We need 100,000 a year of the fixed pole that attracts the armature in a 50 Hz solenoid and joins its oil-filled tube to a valve body. Measured outward from the body's end face, it meets an M20 x 1 thread from -9.5 to -2.2 mm, a 20.7 mm seat from there to -0.9 mm for an O-ring 18 x 1.5, the coil's plate (bore 22.2 mm) at 4.46 mm, a 22 x 17.5 mm ring joined at 18 mm, and the armature at 21 mm; inside, an 11.5 mm spring seats at 5.9 mm, a 14.5 mm washer comes out to -4.8 mm, a 5 mm pin passes with oil round it, and the face holds a copper ring 14.9 x 11.7 x 1.52 mm. It bears 210 bar at 70 °C, is tightened over the finished 22 mm tube, and has 27.4 mm of room across inside the coil.

The part carries alternating flux and oil pressure, and I weld it to the ring. Stainless 430 is magnetic and weldable, and its high resistivity limits eddy currents. It is turned from bar with its face groove, then the hexagon is milled.

At 210 bar the oil pushes with 21 × π/4 × 20.7² = 7.1 kN. Over 5.6 mm of full thread that is 7,100 / (π × 20 × 5.6 / 2) = 40 MPa in shear. Behind the thread, an 18.4 mm neck squeezes the O-ring by 23%.

The collar is a hexagon 24 mm across flats, so a deep socket passes over the 22 mm tube. Its outer face seats the coil's plate. A tip of 17.45 mm reaches 3 mm into the welded ring, centring it and backing the weld.

The pocket is 15.5 mm wide for the washer and narrows to 12 mm round the spring. The pin's hole is 5.5 mm, which leaves a path for oil. The groove is 1.7 mm deep, so the copper lies 0.18 mm below the face, clear of the armature's blows.

CAD program (FreeCAD, mm):

```python
"""Pole piece."""

import math

import FreeCAD as App
import Part
from FreeCAD import Vector

BODY_L = 69
END = BODY_L / 2
STEP_X = 23.5
POLE_THREAD = 20
SEAL_SEAT_L = 2.2
STROKE = 2.8
WASHER_T = STROKE + 0.1
SPRING_FITTED = 14
SPRING_X = STEP_X + WASHER_T - END
TUBE_D = 22
TUBE_BORE = 17.5
POLE_NOSE, POLE_NECK_D, POLE_END, POLE_FACE = 8.5, 18.4, 18, 21
COLLAR_D, COLLAR_L, COLLAR_FLATS = 27, 4.46, 24  # a hexagon for a deep socket; the yoke plate is clamped on it, which earths the valve
POLE_TIP_D, POLE_TIP_CHAMFER = TUBE_BORE - 0.05, 0.3  # the tip centres the spacer ring and backs its weld
SHADING_D = 14.8
SHADING_BORE = 11.6
SHADING_DEPTH = 1.7
WASHER_POCKET_D, WASHER_POCKET_L, SPRING_POCKET_D, PIN_HOLE_D = 15.5, 3.6, 12, 5.5
POLE_OUTSIDE = [(-POLE_NOSE, POLE_THREAD - 1.4), (-POLE_NOSE + 0.7, POLE_THREAD), (-SEAL_SEAT_L, POLE_THREAD), (-SEAL_SEAT_L, POLE_NECK_D),
                (0, POLE_NECK_D), (0, COLLAR_D), (COLLAR_L - 0.4, COLLAR_D), (COLLAR_L, COLLAR_D - 0.8), (COLLAR_L, TUBE_D), (POLE_END, TUBE_D),
                (POLE_END, POLE_TIP_D), (POLE_FACE - POLE_TIP_CHAMFER, POLE_TIP_D), (POLE_FACE, POLE_TIP_D - 2 * POLE_TIP_CHAMFER)]
POLE_POCKET = [(-POLE_NOSE, WASHER_POCKET_D), (WASHER_POCKET_L - POLE_NOSE, WASHER_POCKET_D), (WASHER_POCKET_L - POLE_NOSE + 2, SPRING_POCKET_D),
               (SPRING_X + SPRING_FITTED, SPRING_POCKET_D), (SPRING_X + SPRING_FITTED, PIN_HOLE_D)]
X = Vector(1, 0, 0)


def half_section(points):
    """The face between (x, diameter) points, to revolve about x."""
    corners = [Vector(x, d / 2, 0) for x, d in points]
    return Part.Face(Part.makePolygon(corners + corners[:1]))


pole = half_section([*POLE_OUTSIDE, (POLE_FACE, PIN_HOLE_D), *POLE_POCKET[::-1]]).revolve(Vector(0, 0, 0), X, 360)

groove_start = Vector(POLE_FACE - SHADING_DEPTH, 0, 0)
groove = Part.makeCylinder(SHADING_D / 2, SHADING_DEPTH, groove_start, X)
groove = groove.cut(Part.makeCylinder(SHADING_BORE / 2, SHADING_DEPTH, groove_start, X))
pole = pole.cut(groove)

hex_r = COLLAR_FLATS / 2 / math.cos(math.radians(30))
hex_angles = [math.radians(30 + 60 * i) for i in range(6)]
hex_corners = [Vector(0, hex_r * math.cos(a), hex_r * math.sin(a)) for a in hex_angles]
hexagon = Part.Face(Part.makePolygon(hex_corners + hex_corners[:1])).extrude(Vector(COLLAR_L, 0, 0))
around_flats = Part.makeCylinder(COLLAR_D, COLLAR_L, Vector(0, 0, 0), X).cut(hexagon)
pole = pole.cut(around_flats)

result = pole
Part.show(result)
```
